The fixed long grip of a pressure cooker; the lid's grip swings in over it through 30° from the +y side and locks. Heights from the hob, x outward from the pot's axis.
- Bracket face 21 wide, 19 high, centred 148 up and 22.5 off the wall (radius 109.4, leaning 3.5°); one M5 screw through its middle.
- A flame guard's face lies 9 off the wall. Press its two leaves in 0.3, at 13 either side of the screw and 7.5 above.
- The lid's grip has a floor from height 178 to 180.5. Stop its side rail at y = -11.7, x = 187.
- There, through a 6.6 slot, push a catch to y = -6 and keep the grip from lifting.
- A sprung bolt, 10 x 4.4, hangs to height 172, outer end at x = 160. Push it inward, then trap it.
- Clear the lid's edge: radius 124, down to 168.9.
- 70 N upward at x = 200; flames below.
- 100,000 a year.

Close to a flame the grip must not soften, so it is phenolic, transfer moulded. Thick phenolic cures slowly, so three pockets in the top and two at the root thin it out.

The root's pocket seats on the bracket, with 6 mm of phenolic under the screw's head. The 70 N makes 4.8 N·m there; with 2 kN in the screw, the seat opens only at 6.3 N·m. The root clears the guard by 0.3 mm, and only two pips touch its leaves.

The top lies at 176.8, 1.2 mm under the lid's grip, and a bevel on the arriving side lifts a low one. A ramp pushes the bolt to about 4.5 mm in, then it springs into a notch 5.2 mm wide whose square flanks can't drive it out.

A lug 27 mm long and 8 mm high stops the rail. Its 5 mm finger enters the slot, trips the catch and stands over the grip's floor, so the bolt can't be lifted out of its notch.

The model, in FreeCAD:

```python
"""Lower handle."""

from math import cos, radians, sin, tan

import FreeCAD as App
import Part
from FreeCAD import Vector

POT_R = 111
POT_TAPER = 3.5
RIM_Z = 174
FIX_Z = 148
SEAT_DEPTH = 28.5
POT_SCREW = 5
BRACKET_W = 21
BRACKET_H = 19
BRACKET_DEPTH = 22.5
GUARD_GAP = 0.3
LEAF_BENT = 0.3
PIP_X = 13
PIP_Y = 7.5
PIP_R = 1.2
GRIP_GUARD = dict(half=20, side=-10, depth=9)
LOWER_Z = 176.8
LOWER_ROWS = [(112, 23, 130), (134, 23, 131), (151, 22.3, 141), (168, 21.5, 151), (195, 20.5, 156), (230, 20.5, 157), (272, 22, 153.5)]  # x, half width, keel
STOP_X, STOP_L, STOP_H, STOP_OUT = 187, 27, 8, 23.5
FINGER_W, FINGER_GAP, FINGER_RISE, BEVEL_Y, BEVEL = 5, 0.5, 15, 14, 20
POCKETS_X, POCKET_L, POCKET_W, POCKET_DEPTH = (181, 215, 249), 30, 20, 11
ROOT_POCKETS = [(132.5, 160, 6.5, 33, 1), (152, 165, 21, 19, -1)]  # x, floor, length, width, open side
LID_Z = 197
LID_R = 124
SKIRT_Z = -27.5
WALL = 2.5
PLAY = 0.2
DRAFT = 1
SEAM_Z = -19
SLIDER_W = 18
STROKE = 6
BOLT_X = 160
BOLT_W = 4.4
BOLT_Z = -25
BOLT_SPARE = 1.5
NOSE_Y = -6
TONGUE_Z, RAIL_Y = SEAM_Z + WALL, SLIDER_W / 2 + PLAY


def wall_r(z):
    """The outside radius of the pot at height z."""
    return POT_R - (RIM_Z - z) * tan(radians(POT_TAPER))


lean_cos, lean_sin = cos(radians(POT_TAPER)), sin(radians(POT_TAPER))
FIXING = App.Placement(
    Vector(wall_r(FIX_Z), 0, FIX_Z),
    App.Rotation(Vector(0, 1, 0), Vector(lean_sin, 0, lean_cos), Vector(lean_cos, 0, -lean_sin), "ZXY"),
)


def polygon(points):
    """A closed outline through the points."""
    return Part.makePolygon(points + points[:1])


def rectangle(length, width, centre):
    """The outline of a level rectangle."""
    x, y = length / 2, width / 2
    return polygon([Vector(*centre) + Vector(u, v, 0) for u, v in ((-x, -y), (x, -y), (x, y), (-x, y))])


def rounded(length, width, radius, centre=(0, 0, 0)):
    """The outline of a level rectangle with round corners."""
    return rectangle(length - 2 * radius, width - 2 * radius, centre).makeOffset2D(radius).Wires[0]


def drafted(outline, height, taper):
    """A solid from a level outline up (or down) to height; it narrows with a positive taper and keeps its corners."""
    far = outline.makeOffset2D(-abs(height) * tan(radians(taper)), 2).Wires[0]
    return Part.makeLoft([outline, far.translated(Vector(0, 0, height))], True, True)


def arches(rows, rim, fullness, count=30):
    """A smooth body along x: arches that stand on rim(x, half width) and rise to a curve through the rows."""
    path, wires = Part.BSplineCurve(), []
    path.interpolate([Vector(*row) for row in rows])
    for x, half, crown in path.toShape().discretize(count + 1):
        foot, full = rim(x, half), fullness(x)
        side = [(1, 0), (0.97, full), (0.45 + 0.4 * full, 1.6 - full / 2)]
        poles = [Vector(x, half * u, foot + (crown - foot) * v) for u, v in side + [(-u, v) for u, v in side[::-1]]]
        arch = Part.BezierCurve()
        arch.setPoles(poles)
        wires.append(Part.Wire([arch.toShape(), Part.makeLine(poles[-1], poles[0])]))
    return Part.makeLoft(wires, True, False, False, 8)


def off_wall(depth, z=FIX_Z):
    """All that lies less than depth from the pot's wall as it curves at height z, in the frame of the fixing."""
    return Part.makeCylinder(wall_r(z) + depth, 120, Vector(0, -60, -wall_r(z)), Vector(0, 1, 0))


def socket(depth):
    """What a handle leaves free for its flame guard, the bracket and the screw."""
    room = off_wall(depth + GUARD_GAP)
    for x in (PIP_X, -PIP_X):
        pip = Part.makeCone(PIP_R / 2, PIP_R, 2, Vector(x, PIP_Y, depth - 2), Vector(0, 0, 1))
        room = room.cut(pip.cut(off_wall(depth - LEAF_BENT)))
    bracket = rounded(BRACKET_W + 2 * PLAY, BRACKET_H + 2 * PLAY, 0.5, (0, 0, BRACKET_DEPTH))
    room = room.fuse(drafted(bracket, -BRACKET_DEPTH, -POT_TAPER - DRAFT))
    room.Placement = FIXING * room.Placement
    length = SEAT_DEPTH - BRACKET_DEPTH + 1
    middle = FIXING.multVec(Vector(0, 0, (BRACKET_DEPTH + SEAT_DEPTH) / 2))
    screw = Part.makeCone(POT_SCREW / 2 + 0.45, POT_SCREW / 2 + 0.35, length, middle - Vector(length / 2, 0, 0), Vector(1, 0, 0))
    return room.fuse(screw)


def screw_way():
    """The flat seat of a handle's screw, and the way to it, open downward."""
    outline = polygon([Vector(x, y, SEAT_DEPTH) for x, y in ((-8, -30), (8, -30), (6, 6), (-6, 6))])
    way = Part.Face(outline).extrude(Vector(0, 0, 60))
    way.Placement = FIXING
    return way


def bolt_track():
    """Open toward +y: a ramp pushes the bolt in, then it shoots into a notch with square flanks"""
    inner, end, notch = BOLT_X - STROKE + BOLT_SPARE, BOLT_X + BOLT_SPARE, BOLT_W / 2 + 2 * PLAY
    points = [(inner - 14, -notch), (end, -notch), (end, notch), (inner, notch), (inner, 7), (BOLT_X + 4, 26), (inner - 16, 26)]
    outline = polygon([Vector(x, y, LID_Z + BOLT_Z - 2) for x, y in points])
    return drafted(outline, 10, -DRAFT)


def finger_window():
    """The way through the handle for the steel that forms the finger's sloping underside"""
    root, z = -RAIL_Y - WALL, LID_Z + TONGUE_Z + FINGER_GAP
    width, length = FINGER_W + 0.6, NOSE_Y - root + 0.6
    outline = rectangle(width, length, (STOP_X, root - 0.1 + length / 2, z + 2.5))
    slope = Part.makeBox(60, 60, 30, Vector(-30, -30, 0))
    slope.Placement = App.Placement(Vector(STOP_X, root, z), App.Rotation(Vector(1, 0, 0), FINGER_RISE))
    return drafted(outline, -35, -DRAFT).cut(slope)


def lead_in():
    """A bevel on which a low upper grip rides up as the lid closes"""
    outline = polygon([
        Vector(POT_R, BEVEL_Y - 2, LOWER_Z + 2 * tan(radians(BEVEL))),
        Vector(POT_R, BEVEL_Y + 14, LOWER_Z - 14 * tan(radians(BEVEL))),
        Vector(POT_R, BEVEL_Y + 20, LOWER_Z + 1),
    ])
    return Part.Face(outline).extrude(Vector(200, 0, 0))


def skirt_room():
    low = LID_Z + SKIRT_Z - 2
    outline = polygon([Vector(0, 0, low), Vector(0, LID_R + 1.5, low), Vector(0, LID_R + 2.5, LID_Z), Vector(0, 0, LID_Z)])
    return Part.Face(outline).revolve(Vector(0, 0, 0), Vector(0, 0, 1), 360)


rail = RAIL_Y + WALL
handle = arches(LOWER_ROWS, lambda x, half: LOWER_Z, lambda x: 0.8 + 0.3 / (1 + (x / 160) ** 12), count=16)
end = Part.makeBox(120, 120, 30, Vector(-60, -60, 0))
end.Placement = App.Placement(Vector(LOWER_ROWS[-1][0] - 0.5, 0, LOWER_Z), App.Rotation(Vector(0, 0, 1), Vector(1, 0, -0.08)))
handle = handle.cut(end)
end_face = max(handle.Faces, key=lambda face: face.CenterOfMass.x)
handle = handle.makeFillet(3, [edge for edge in end_face.Edges if edge.CenterOfMass.z < LOWER_Z - 1])

# Cored pockets
for x in POCKETS_X:
    handle = handle.cut(drafted(rounded(POCKET_L, POCKET_W, 4, (x, 0, LOWER_Z)), -POCKET_DEPTH, 10))
for x, z, length, width, way in ROOT_POCKETS:
    handle = handle.cut(drafted(rounded(length, width, 2, (x, 0, z)), 40 * way, -DRAFT))
handle = handle.cut(bolt_track()).cut(lead_in())
# the line that the lid's arrow is set to
handle = handle.cut(Part.makeBox(20, 1.2, 1, Vector(LID_R + 9 - 10, -0.6, LOWER_Z - 0.5)))

# The lug that ends the closing turn
sections = []
for z, out, length in ((LOWER_Z - 10, 17.5, STOP_L - 2), (LOWER_Z, STOP_OUT, STOP_L), (LOWER_Z + STOP_H, STOP_OUT - 1, STOP_L - 3)):
    lean = max(z - LOWER_Z, 0) * tan(radians(DRAFT))
    sections.append(rounded(length, out - rail - lean, 2.5, (STOP_X, -(out + rail + lean) / 2, z)))
handle = handle.fuse(Part.makeLoft(sections, True, True))
top_face = max(handle.Faces, key=lambda face: face.CenterOfMass.z)
handle = handle.makeFillet(2, top_face.Edges)

# Its finger enters a slot of the upper grip, trips the catch and holds the grip down
finger_l = rail + NOSE_Y + 3
finger = rounded(FINGER_W + 0.2, finger_l, 1.2, (STOP_X, NOSE_Y + 0.1 - finger_l / 2, LOWER_Z))
handle = handle.fuse(drafted(finger, STOP_H - PLAY, DRAFT))
handle = handle.cut(finger_window()).cut(skirt_room())
handle = handle.cut(socket(GRIP_GUARD["depth"])).cut(screw_way())

result = handle
Part.show(result)
```
